Each hull of a survey boat holds a circuit board and two small modules that must stay dry, with leads that arrive with their plugs already fitted.

Positions are from the middle of the box's plan:

- Mount: aluminium plate with M3 threads on a 60 by 132 mm rectangle. The screws go in from inside the box, each on a bonded sealing washer, 6.4 mm across, that keeps water out of its hole. The plate takes the modules' heat through the floor.
- Board: 54 by 120 mm, centred 18 mm to one side, with screw holes on a 45 by 80 mm rectangle; underside 12 mm above the plate.
- Modules: up to 38 mm wide and 17 mm high, taped down beside the board; the longest two in one box measure 66 and 47 mm.
- Cover: flat, with M3 screws, on a 4 mm sponge gasket to be squeezed by about a third.
- Leads: up to sixteen of 4 mm, all from the board's side, in slit rubber grommets for openings 17 mm square.
- Room: 120 by 160 mm, 65 mm high without the cover.
- The floor may reach 79 °C. Two per boat, 50 a year.

Heat decides the material: at 79 °C PETG would soften, while ASA bears about 80 °C. The margin is small, so the first box should be measured in the sun. Fifty a year do not pay for a mould, so it is printed, standing on its floor.

The box is 110 by 150 mm and 56 mm high, with 4 mm walls. The floor is only 3 mm, to let the modules' heat through to the plate. Four posts lift the board to 12 mm.

Four notches, 17 mm square, open at the rim of the wall beside the board. A lead is laid in from above with its plug on, four to a grommet, and the cover presses the grommets shut.

The corners are thickened for the cover's screws, on a 96 by 136 mm rectangle, with holes for melted-in M3 inserts. Round stops there rise 2.6 mm above the rim. The cover lands on them, so the 4 mm sponge is always squeezed by 35%, however hard the screws are turned.

The model, in CadQuery:

```python
"""Electronics box."""

import cadquery as cq

BOX, BOX_WALL, BOX_FLOOR, BOX_R, BOX_POSTS, BOX_FEET = (110, 150, 56), 4, 3, 6, (96, 136), (60, 132)
ENTRY_Y = (-42, -14, 14, 42)
ENTRY_W = 17
BOX_SEAL_SET = 2.6
COVER_STOP_D = 8
PCB_X = -18
PCB_Z = 12
PCB_HOLES = (45, 80)
CLEAR = {3: 3.4, 4: 4.5, 5: 5.5, 6: 6.6}
PILOT = {2.9: 2.3, 3.5: 2.8}
SIDES = (1, -1)  # either way from the middle


def corners(pitch_x, pitch_y):
    return [(i * pitch_x / 2, j * pitch_y / 2) for i in SIDES for j in SIDES]


ENTRIES = [((BOX_WALL - BOX[0]) / 2, y, BOX[2] - ENTRY_W / 2) for y in ENTRY_Y]


def box_rim():
    """The box's wall with its four corner posts."""
    posts = (
        cq.Workplane("XY")
        .rarray(*BOX[:2], 2, 2)
        .rect(28, 28)
        .extrude(BOX[2])
        .edges("|Z")
        .fillet(5)
    )
    room = (
        cq.Workplane("XY")
        .rect(BOX[0] - 2 * BOX_WALL, BOX[1] - 2 * BOX_WALL)
        .extrude(BOX[2])
        .cut(posts)
    )
    return cq.Workplane("XY").rect(*BOX[:2]).extrude(BOX[2]).edges("|Z").fillet(BOX_R).cut(room)


def make_electronics_box():
    floor = (
        cq.Workplane("XY")
        .rect(*BOX[:2])
        .extrude(BOX_FLOOR)
        .edges("|Z")
        .fillet(BOX_R)
        .copyWorkplane(cq.Workplane("XY", origin=(0, 0, BOX_FLOOR)))
        .rarray(*BOX_FEET, 2, 2)
        .hole(CLEAR[3], BOX_FLOOR)
    )
    entries = cq.Workplane("XY").pushPoints(ENTRIES).box(BOX_WALL, ENTRY_W, ENTRY_W)
    return (
        floor.union(box_rim())
        .copyWorkplane(cq.Workplane("XY", origin=(0, 0, BOX[2] + BOX_SEAL_SET)))
        .pushPoints(corners(*BOX_POSTS))
        .circle(COVER_STOP_D / 2)
        .extrude(-BOX_SEAL_SET)
        .pushPoints(corners(*BOX_POSTS))
        .hole(4, 7)
        .copyWorkplane(cq.Workplane("XY", origin=(0, 0, BOX_FLOOR)))
        .pushPoints([(PCB_X + x, y) for x, y in corners(*PCB_HOLES)])
        .circle(3.6)
        .circle(PILOT[2.9] / 2)
        .extrude(PCB_Z - BOX_FLOOR)
        .cut(entries)
    )


result = make_electronics_box()
```
